- Fixed friction plate of a holding brake in a servo motor; springs clamp a lined disc against it.
- Disc: lining from 50 to 62 mm across, pressed on with 566 N; this face takes half of the 13.4 N m slip torque.
- Held by three M4 screws at radius 35 from the shaft's axis, at 30, 150 and 270 degrees, against spacers 7 mm across.
- The disc's hub, 38 mm over its corners, turns through the middle.
- Room: 5.6 mm of thickness under the screw heads; 90 mm across.
- In assembly the brake is lowered over two lead sockets: 14 mm wide, on a sleeve 16.5 mm wide, reaching in to radius 35.2 at 328 degrees, and 7 mm wide reaching in to 36.7 at 212 degrees.
- Dry, warm, some lining dust. 10,000 a year.

This is a flat steel ring with one face that matters, so it is blanked from S235 strip and ground on the friction side. It is 3.9 mm thick, well inside the room under the screw heads.

The 42 mm bore clears the turning hub by 2 mm all round and stays inside the lining's 50, so the lining is backed over its full width. The rim is 77 mm across. Two notches, 19 and 9 mm wide with their floor at radius 35, let the leads and their sockets pass. They stay outside the lining's 31 mm radius.

The three 4.5 mm holes leave only 1.25 mm of metal to the rim. A punch would bulge or tear that in plate this thick, so they are drilled in a jig. The load on them is small: 6.7 N m at 35 mm is 64 N a screw, which the clamped spacers carry by friction.

The part in CadQuery (millimetres):

```python
"""Brake plate. The screw heads bear on z = 0; z = 3.9 is the friction face, which is ground. Angles run anticlockwise as seen from the friction face."""

import math
import cadquery as cq

SQUARE = 98.3
CLEAR = {2.5: 2.9, 3: 3.4, 4: 4.5, 5: 5.5}  # clearance holes
BAY_ANGLES = (19, 58)
PHASE_ANGLE, SWITCH_ANGLE = 270 + BAY_ANGLES[1], 270 - BAY_ANGLES[1]  # where the phase leads and the signal leads pass the plate
BRAKE_D = 77
FIXED_T = 3.9
FIXED_BORE = 42
BRAKE_SCREWS = [(35, 30 + 120 * k) for k in range(3)]
LEAD_NOTCHES, LEAD_NOTCH_FLOOR = [(PHASE_ANGLE, 19), (SWITCH_ANGLE, 9)], 35  # channels for the sleeves: angle and width


def polar(r, angle):
    return r * math.cos(math.radians(angle)), r * math.sin(math.radians(angle))


def rim_notch(floor, width, angle, corner=1):
    """The cutter for a notch that is open outward."""
    deep = SQUARE / 2
    return (
        cq.Workplane("XY")
        .box(deep - floor, width, FIXED_T, centered=(False, True, False))
        .edges("|Z and <X")
        .fillet(corner)
        .translate((floor, 0, 0))
        .rotate((0, 0, 0), (0, 0, 1), angle)
    )


plate = (
    cq.Workplane("XY")
    .circle(BRAKE_D / 2)
    .circle(FIXED_BORE / 2)
    .pushPoints([polar(*screw) for screw in BRAKE_SCREWS])
    .circle(CLEAR[4] / 2)
    .extrude(FIXED_T)
)

# the channels in which the stator's leads pass
for angle, width in LEAD_NOTCHES:
    plate = plate.cut(rim_notch(LEAD_NOTCH_FLOOR, width, angle))

result = plate
```
